A small lid for the middle of a three-jaw gripper's head. It keeps the drive wedge from lifting out, holds the grease in, and comes off for greasing. Heights are in mm from the head's top face.

It lies in a round recess 25.5 in diameter, with its floor at −0.6. The wedge below rises to −1. Fingers bolted to the jaws pass over it at 3.

Three jaws stand up through it at 90, 210 and 330°. Their necks are 5.94 wide; their inner faces move between radius 9.8 and 6.8, and they reach beyond the recess.

Three countersunk M2 screws (ISO 7046, head 3.8) hold it, on a 16 mm circle at 30, 150 and 270°. Their heads are 1.2 high; the threaded holes in the recess floor are countersunk to 2.8, which leaves room for the tips of the cones. The only load is a push by hand during assembly. Indoors, greasy, often wiped. One for each gripper, 1,000 a year.

It is a flat part with a simple outline, so I laser-cut it from 1 mm stainless 304 sheet, which needs no coating. The holes are drilled and countersunk in a jig, and tumbling takes off the burrs.

The disc is 25 mm, 0.25 clear of its recess all round. Lying at −0.6, it stays 0.4 above the raised wedge. It stands 0.4 proud of the head, well under the fingers.

Three notches, open to the rim, let the jaws through. They are 6.6 mm wide, 0.33 clear of each side of the neck. They start at radius 6.4, 0.4 short of the closed jaw. Tighter notches would keep more grease in but could rub.

The countersinks are 4.4 mm across at 90°, so the 3.8 mm heads sit flush. The cone takes 0.7 of the sheet's 1 mm.

The model, in build123d:

```python
"""Cover. z = 0 is its underside, which lies 0.6 below the head's top face."""

from math import cos, radians, sin
from build123d import *

JAW_ANGLES = (90, 210, 330)
SCREW_ANGLES = tuple(a - 60 for a in JAW_ANGLES)
COVER_D = 25
COVER_T = 1
NOTCH_W, NOTCH_R = 6.6, 6.4  # 0.4 clear of the closed jaw
COVER_PCD, COVER_HOLE_D, COVER_SINK_D = 16, 3, 4.4  # countersinks to ISO 15065 for M2
OUTWARD = (Align.MIN, Align.CENTER)


def polar(r, angle, z=0):
    return (r * cos(radians(angle)), r * sin(radians(angle)), z)


with BuildPart() as cover:
    with BuildSketch():
        Circle(COVER_D / 2)
        with Locations([Rot(Z=a) * Pos(NOTCH_R, 0) for a in JAW_ANGLES]):
            Rectangle(COVER_D, NOTCH_W, align=OUTWARD, mode=Mode.SUBTRACT)
    extrude(amount=COVER_T)
    with Locations([polar(COVER_PCD / 2, a, COVER_T) for a in SCREW_ANGLES]):
        CounterSinkHole(COVER_HOLE_D / 2, COVER_SINK_D / 2, counter_sink_angle=90)

result = cover.part
```
